A robot's hollow ABS beam is open along its underside and needs stiffening there. Its thin walls also need nuts behind their screw holes, where no spanner reaches. One piece should do both.

Datum: the beam's centre, y along it, z up.

- Cavity: 31 × 94.2 mm at the open edge (z = −11.5 mm), narrowing upward at 0.6° a side, 21.4 mm deep. The piece may stand out 1.5 mm below.
- M3 holes in both sides: at z = 0, seven from y = −34.5 to 34.5 mm, 11.5 mm apart; at z = ±5.75 mm, six each from y = −28.75 to 28.75 mm, 11.5 mm apart.
- M3 holes in both ends: a diamond 11.5 mm across, on centre.
- Any hole may take an ISO 4032 nut, 5.5 mm across flats and 2.4 mm high, pressed in from inside.
- The middle stays open for fingers and other nuts.
- Load: 15 N on a screw. Yearly need: 5,000.

An open rectangular frame does both jobs and leaves the middle free. I mould it in ABS, so it can be joined to the beam with ABS cement. It measures 30.7 × 93.7 mm at the rim, which leaves 0.15 mm at the sides and 0.25 mm at the ends for the cement. Its 0.6° taper matches the cavity.

The wall is 2 mm thick and 22.2 mm high, so it stands 0.8 mm below the beam's edge. Behind every side and end hole the wall is pierced by a hexagon 5.8 mm across flats. Three ribs in each reach in to a 5.3 mm circle, and crush to grip even a small nut. The nut bears on the beam's own wall, so the screw clamps that wall directly and does not pull on the cement. Slides form the hexagons from outside.

The part in build123d (millimetres):

```python
"""Liner. Frame that stiffens the body's open side; behind every hole of the sides and ends a hexagon can hold a nut."""

from math import cos, radians
from build123d import *

PITCH = 11.5
HALF = PITCH / 2
DIAMOND = [(HALF, 0), (0, HALF), (-HALF, 0), (0, -HALF)]
POCKET_AF = 5.8
RIB_AF, RIB_R = 5.3, 0.6  # crush ribs that grip the smallest ISO 4032 nut
DRAFT = 0.6
BODY_W, BODY_L, BODY_H = 34, 99, 23
BODY_WALL, BODY_END, BODY_TOP = 1.5, 2.4, 1.6
BODY_ROOM_W, BODY_ROOM_L = BODY_W - 2 * BODY_WALL, BODY_L - 2 * BODY_END  # at the rim
SIDE_DIAMONDS = 6
LINER_T, LINER_R, LINER_PROUD = 2, 4, 0.8
LINER_SIDE_GAP, LINER_END_GAP = 0.15, 0.25  # filled by the cement


def row(count, pitch):
    return [(k - (count - 1) / 2) * pitch for k in range(count)]


def diamonds(centres):
    return sorted({(c + u, v) for c in centres for u, v in DIAMOND})


def hexagon(across_flats):
    return across_flats / 2 / cos(radians(30))


def nut_pocket(turn=0):
    """Hexagon with three crush ribs; an M3 nut that is pressed into it stays there."""
    with BuildSketch(mode=Mode.PRIVATE) as pocket:
        RegularPolygon(hexagon(POCKET_AF), 6, rotation=turn)
        with PolarLocations(RIB_AF / 2 + RIB_R, 3, turn + 30):
            Circle(RIB_R, mode=Mode.SUBTRACT)
    return pocket.sketch


SIDE_HOLES = diamonds(row(SIDE_DIAMONDS, PITCH))
LINER_W, LINER_L = BODY_ROOM_W - 2 * LINER_SIDE_GAP, BODY_ROOM_L - 2 * LINER_END_GAP
LINER_RIM, LINER_H = -BODY_H / 2 - LINER_PROUD, BODY_H - BODY_TOP + LINER_PROUD

with BuildPart() as liner:
    for wall, mode in ((0, Mode.ADD), (LINER_T, Mode.SUBTRACT)):
        with BuildSketch(Plane.XY.offset(LINER_RIM)):
            RectangleRounded(LINER_W - 2 * wall, LINER_L - 2 * wall, LINER_R - wall)
        extrude(amount=LINER_H, taper=DRAFT, mode=mode)
    chamfer(liner.faces().sort_by(Axis.Z)[-1].outer_wire().edges(), 0.5)
    for plane, holes, size in ((Plane.YZ, SIDE_HOLES, LINER_W), (Plane.XZ, DIAMOND, LINER_L)):
        with BuildSketch(plane):
            with Locations(*holes):
                add(nut_pocket())
        extrude(amount=size / 2, both=True, mode=Mode.SUBTRACT)

result = liner.part
```
